This crank raises a toy car's canopy, swinging 122°. Datum: its axis and the inner face of a 1.8 mm plastic wall, which it passes in a 13.15 mm bore.

Outward, a nylon gear, 3.5 mm thick with a 7.15 mm bore, starts 2.3 mm from the datum face. Six radial grooves with 45° flanks in its inner face, 4.24 to 6.26 mm from the axis, drive the crank and must slip at about 0.11 N m. A 9 N coil spring, 8 mm inside, presses on the gear from a cam seated at 17 mm. The cam must turn with the crank. Its 10 mm journal runs in the gearbox's cover, 19.7 to 21.3 mm from the datum face, and carries the crank's outer end. Its 6.9 mm D-bore is 6.3 mm deep, flat 2.75 mm off the axis, with a 2.9 mm screw hole in its end.

Inward, a rod with a 4.25 mm eye lies 3.7 to 6.2 mm from the face, 7.85 mm off the axis. It pulls up to 28 N. 60,000 a year.

The crank is journal, clutch half and shaft in one, all sliding on plastic, so it is moulded in acetal.

A 13 mm journal runs in the wall. Its outer face carries six ridges, 0.7 mm high with 45° flanks, which ride out of the gear's grooves when the clutch slips. A 7 mm spindle carries gear, spring and cam. The cam is screwed to its end, so the spring's force closes within the crank and doesn't load the wall.

The spindle's last 6.3 mm has a flat 2.7 mm off the axis, which turns the cam. Its 2.1 mm pilot hole is 8 mm deep.

Inside the wall a 15 mm disc, with 0.4 mm of play, keeps the crank from being drawn out. A 7 mm wide arm in one with it carries the 4 mm crank pin. At 28 N in mid-eye, 1.55 mm from the web, its root sees about 7 MPa. It is 6 mm long so that a leaning rod stays on. Journal and spindle are cored out to keep the walls even.

CAD program (build123d, mm):

```python
"""Crank. z runs inward from the face that carries the clutch teeth."""

import math
from build123d import *

RIB_DRAFT = 0.6
PILOT_D = 2.1
LEAD_IN = 0.4
CANOPY_TILT = 4  # nose up when raised
CANOPY_SHUT, CANOPY_RAISED = (127, 47), (103, 84)  # the door's lower front corner
REAR_EYE_SHUT = (82, 91)
REAR_PIVOT_X = 33
LINK_TAIL = 16
CRANK_PIN_D = 4
LINK_W = 7
FRAME_Y = 24
FRAME_T = 1.8
CRANK_AT = (33, 48)
CRANK_LEAD = 30  # raised and shut, the crank rests this far short of dead centre: about 15 N on the canopy turns it through the clutch
CRANK_T, CRANK_JOURNAL, SPINDLE_D, SPINDLE_FLAT = 3, 13, 7, 6.2
CRANK_PIN_L = 6  # the rod's whole eye stays on it, however the rod floats and leans
CLUTCH_TOOTH_H, CLUTCH_FLANK = 0.7, 45
LIFT_CLUTCH = 6, 4.4, 6.1  # teeth, inner and outer radius; slips at 0.11 N m, lifting takes 0.03 and the motor gives 0.25
CAM_Y = (41, 46.3, 49.3)


def polar(r, degrees, about=(0, 0)):
    return about[0] + r * math.cos(math.radians(degrees)), about[1] + r * math.sin(math.radians(degrees))


def bearing(a, b):
    return math.degrees(math.atan2(b[1] - a[1], b[0] - a[0]))


def slope(degrees):
    return math.tan(math.radians(degrees))


def grown(outline, by):
    """A polygon with each side moved outward, corners mitred."""
    sense = math.copysign(1, sum(a[0] * b[1] - b[0] * a[1] for a, b in zip(outline, [*outline[1:], outline[0]])))
    out = []
    for a, b, c in zip([outline[-1], *outline], outline, [*outline[1:], outline[0]]):
        n, m = polar(1, bearing(a, b) - 90 * sense), polar(1, bearing(b, c) - 90 * sense)
        k = by / (1 + n[0] * m[0] + n[1] * m[1])
        out.append((b[0] + k * (n[0] + m[0]), b[1] + k * (n[1] + m[1])))
    return out


def prism(outline, z0, z1, draft=0.0, on=Plane.XY):
    """A polygon at z0, drawn in by the draft on its way to z1."""
    with BuildPart() as part:
        with BuildSketch(on.offset(z0)):
            Polygon(*outline, align=None)
        if draft:
            with BuildSketch(on.offset(z1)):
                Polygon(*grown(outline, -abs(z1 - z0) * slope(draft)), align=None)
            loft(ruled=True)
        else:
            extrude(amount=z1 - z0, dir=on.z_dir)
    return part.part


def slab(x0, x1, y0, y1, z0, z1, draft=0.0, on=Plane.XY):
    return prism([(x0, y0), (x1, y0), (x1, y1), (x0, y1)], z0, z1, draft, on)


def peg(at, d, z0, z1, draft=0.0, on=Plane.XY):
    """A boss, pin or hole of diameter d at z0, drawn in by the draft on its way to z1."""
    foot, height = Plane(on.from_local_coords((*at, z0)), on.x_dir, on.z_dir * math.copysign(1, z1 - z0)), abs(z1 - z0)
    return Solid.make_cone(d / 2, d / 2 - height * slope(draft), height, foot) if draft else Solid.make_cylinder(d / 2, height, foot)


def pointed(at, d, z0, z1, on=Plane.XY):
    """A journal or pin with a chamfered end at z1."""
    neck = z1 - math.copysign(0.75 * LEAD_IN, z1 - z0)
    return peg(at, d, z0, neck, on=on) + peg(at, d, neck, z1, 45, on)


FRONT = Plane.YZ  # sketches in front view; its height runs along +x


def raised(point):
    return polar(math.dist(point, CANOPY_SHUT), bearing(CANOPY_SHUT, point) + CANOPY_TILT, CANOPY_RAISED)


def pivot_for(eye, x):
    """A link's fixed pivot lies as far from its eye when shut as when raised."""
    up = raised(eye)
    return x, (eye[1] + up[1]) / 2 - (x - (eye[0] + up[0]) / 2) * (up[0] - eye[0]) / (up[1] - eye[1])


REAR_EYE = raised(REAR_EYE_SHUT)
REAR_PIVOT = pivot_for(REAR_EYE_SHUT, REAR_PIVOT_X)
TAIL_PIN, TAIL_PIN_SHUT = (polar(-LINK_TAIL, bearing(REAR_PIVOT, eye), REAR_PIVOT) for eye in (REAR_EYE, REAR_EYE_SHUT))
SPAN_RAISED, SPAN_SHUT = (math.dist(CRANK_AT, pin) ** 2 for pin in (TAIL_PIN, TAIL_PIN_SHUT))
STRETCHED, FOLDED = (math.sqrt((SPAN_SHUT + SPAN_RAISED + side * (SPAN_SHUT - SPAN_RAISED) / math.cos(math.radians(CRANK_LEAD))) / 2) for side in (1, -1))  # rod and crank in line
CRANK_R = (STRETCHED - FOLDED) / 2
FRAME_OUT = FRAME_Y + FRAME_T
CRANK_GEAR_Y = FRAME_OUT + 0.5  # its inner face


def clutch_teeth(count, inner, outer, z=0.0, grow=0.0):
    """Radial ridges that stand down from z; grown, the grooves that they lie in."""
    top, foot = 0.35 + grow, 0.35 + grow + (CLUTCH_TOOTH_H + 0.5) * slope(CLUTCH_FLANK)
    ridge = prism([(-foot, z + 0.5), (foot, z + 0.5), (top, z - CLUTCH_TOOTH_H - grow), (-top, z - CLUTCH_TOOTH_H - grow)], inner - 8 * grow, outer + 8 * grow, on=FRONT)
    return [Rot(0, 0, k * 360 / count) * ridge for k in range(count)]


def bar(length, width, z0, z1, draft=0.0):
    """A round-ended link from the origin along x."""
    with BuildPart() as part:
        with BuildSketch(Plane.XY.offset(z0)), Locations((length / 2, 0)):
            SlotCenterToCenter(length, width)
        extrude(amount=z1 - z0, taper=draft)
    return part.part


web, end = CRANK_GEAR_Y - FRAME_Y + 0.4, CRANK_GEAR_Y - CAM_Y[1] - 1
with BuildPart() as crank:
    add([peg((0, 0), CRANK_JOURNAL, 0, web), peg((0, 0), CRANK_JOURNAL + 2, web, web + CRANK_T), bar(CRANK_R, LINK_W, web, web + CRANK_T)])
    add([pointed((CRANK_R, 0), CRANK_PIN_D, web + CRANK_T, web + CRANK_T + CRANK_PIN_L), peg((0, 0), SPINDLE_D, 0, end, 0.55), *clutch_teeth(*LIFT_CLUTCH)])
    add(slab(-5, 5, SPINDLE_FLAT - SPINDLE_D / 2, 5, CRANK_GEAR_Y - CAM_Y[0], end), mode=Mode.SUBTRACT)  # the flat that turns the cam
    add([peg((0, 0), 8.4, web + CRANK_T, 2.2, 3), peg((0, 0), PILOT_D, end, end + 8), peg((0, 0), 3.6, 3, end + 9, RIB_DRAFT)], mode=Mode.SUBTRACT)

result = crank.part
```
